A cloth weather cover needs a flat frame to hold its hem in shape. Points are x, y in mm from the vehicle's middle.

- Plan of the cloth's outer face, cloth 1 mm thick: (-299,-122) (-299,-396) (-208,-453) (214,-453) (295,-400) (332,-332) (398,-272) (372,-170) (338,-122) (196,-122) (196,364) (-154,364) (-154,-122).
- Rails below, M8: (-138,-50) (180,-50) (-138,190) (180,190) (±270,-365).
- Cloth supports on top, M4: (-276,-270) (362,-270) (-276,-170) (340,-170) (-125,54) (166,-24) (-126,286) (168,286).
- Aerial, M12: (172,-98).
- Straps, 20 x 1.5 mm, round the edge: (-299,-314) (79,-453) (196,82) (39,364) (-154,0).
- Screws below that need a 16 mm driver path: (±45,-422.5) (±207.5,-405) (±207.5,-135).

It carries the cloth and the straps' pull, outdoors. Two a year.

One flat ring can follow the whole plan, so I cut it in one piece from 4 mm 6061 plate by laser and powder coat it. A bar bent on edge round thirteen corners would hardly come out flat.

The outer edge lies 1 mm inside the plan, for the cloth. The band is 41 mm wide, which takes the rail bolts 16 mm in from the plan and still leaves metal behind them. Outer corners are rounded by about 20 to 80 mm, so the cloth doesn't hang on a point.

At (270, -365) the bolt's hole would break the band's inner edge, so a 30 mm cross strip joins the sides there and backs both bolts. Shallow notches, 24 mm long and 1.5 mm deep, let each strap lie flush and keep it from creeping along the edge. Clear holes of 16 mm, some open to the band's inner edge, let a driver through to the screws below.

The part in OpenSCAD (millimetres):

```openscad
// Cover rim. The frame that the cloth's hem goes over

$fn = 180;
eps = 0.01;

CLEARANCE_4 = 4.5;
CLEARANCE_8 = 9;

TUB_WIDTH = 450;
TUB_LENGTH = 880;
TUB_TOP = 474;
SIDE_THICK = 5;
BELLY_THICK = 5;
DECK_THICK = 6;
DECK_WIDTH = 580;
LEDGE = 25;
DECK_Z = TUB_TOP + DECK_THICK;
TUB_INSIDE = TUB_WIDTH / 2 - SIDE_THICK;
DECK_SCREW_Y = [-405, -135, 135, 405];
DRIVER_WAY = 16;
END_SCREW_X = [-45, 45];
RAIL = 40;
SILL_X = 270;
CROSS_RAIL_Y = [-50, 190];
END_RAIL_Y = -365;
RAIL_TOP = DECK_Z + 2 * RAIL;
TUB_ROOM = [2 * TUB_INSIDE, TUB_LENGTH - 2 * BELLY_THICK];
LEDGE_X = (TUB_ROOM[0] - LEDGE) / 2;
LEDGE_Y = (TUB_ROOM[1] - LEDGE) / 2;
DECK_SCREWS = [
    for (side = [-1, 1]) for (y = DECK_SCREW_Y) [side * LEDGE_X, y],
    for (side = [-1, 1]) for (x = END_SCREW_X) [x, side * LEDGE_Y]
];
AERIAL_AT = [172, -98];
AERIAL_THREAD = 12;
COVER_BOLT_X = [-138, 180];
CLOTH = 1;
COVER_RIM = 42;
COVER_RIM_THICK = 4;
COVER_CORNERS = [20, 40, 80, 80, 80, 40, 40, 40, 20, 3, 55, 55, 3];
COVER_PLAN = [
    [-299, -122], [-299, -396], [-208, -453], [214, -453], [295, -400],
    [332, -332], [398, -272], [372, -170], [338, -122], [196, -122],
    [196, 364], [-154, 364], [-154, -122]
];
COVER_STRAPS = [[0, 0.7], [2, 0.68], [9, 0.42], [10, 0.45], [11, 0.75]];  // edge of the plan and share of it
WEBBING = [20, 1.5];  // wide, thick
BOW_SCREW = 10;
BOWS = [
    [-270, 0, [-286, -254, -165, 60, 230, 345, 376, 352]],         // Near bow
    [-170, 0, [-286, -256, -170, -120, 120, 300, 354, 330]],       // Middle bow
    [21, -15, [-119, -143, -125, 10, 165, 186, 162]],              // Ridge bow
    [286, 0, [-116, -140, -125, 165, 182, 158]]                    // Far bow
];

COVER_BOLTS = [for (x = COVER_BOLT_X) for (y = CROSS_RAIL_Y) [x, y]];

function bow_foot(toe, heel) = toe + sign(heel - toe) * BOW_SCREW;

function bow_feet(xs) = [
    bow_foot(xs[0], xs[1]),
    bow_foot(xs[len(xs) - 1], xs[len(xs) - 2])
];

BOW_SCREWS = [
    for (bow = BOWS) for (x = bow_feet(bow[2]))
        [x * cos(bow[1]), bow[0] + x * sin(bow[1])]
];

function unit(v) = v / norm(v);

// The arc that rounds corner p between its neighbours a and b.
function corner_arc(a, p, b, radius) =
    let (
        u = unit(a - p),
        v = unit(b - p),
        turn = 180 - acos(u * v),
        side = sign(cross(v, u)),
        inward = unit(u + v),
        centre = p + inward * radius / cos(turn / 2),
        middle = atan2(-inward[1], -inward[0]),
        steps = max(2, ceil($fn * turn / 360))
    )
    [for (i = [0 : steps])
        let (angle = middle + side * turn * (i / steps - 0.5))
        centre + radius * [cos(angle), sin(angle)]];

function rounded(points, radii) =
    let (n = len(points))
    [for (i = [0 : n - 1])
        each corner_arc(points[(i + n - 1) % n], points[i], points[(i + 1) % n], radii[i])];

module cover_plan(inset) {
    offset(delta = -inset)
        polygon(rounded(COVER_PLAN, COVER_CORNERS));
}

// On the cloth's inner face at the rim, with x toward the middle.
module cover_strap_places() {
    for (strap = COVER_STRAPS) {
        a = COVER_PLAN[strap[0]];
        edge = COVER_PLAN[strap[0] + 1] - a;
        translate(a + edge * strap[1])
            rotate(atan2(edge[1], edge[0]) + 90)
                translate([CLOTH, 0])
                    children();
    }
}

module holes(diameter, spots) {
    for (p = spots)
        translate([p[0], p[1], -eps])
            cylinder(d = diameter, h = COVER_RIM_THICK + 2 * eps);
}

module frame() {
    difference() {
        cover_plan(CLOTH);
        offset(delta = -COVER_RIM)
            polygon(COVER_PLAN);
    }
    translate([-DECK_WIDTH / 2, END_RAIL_Y - 15])
        square([DECK_WIDTH, 30]);
}

translate([0, 0, RAIL_TOP])
difference() {
    linear_extrude(COVER_RIM_THICK)
        difference() {
            frame();
            cover_strap_places()
                square([2 * WEBBING[1], WEBBING[0] + 4], center = true);
        }
    holes(DRIVER_WAY, DECK_SCREWS);
    holes(CLEARANCE_8, COVER_BOLTS);
    holes(CLEARANCE_4, BOW_SCREWS);
    holes(CLEARANCE_8, [[-SILL_X, END_RAIL_Y], [SILL_X, END_RAIL_Y]]);
    holes(AERIAL_THREAD + 0.4, [AERIAL_AT]);
}
```
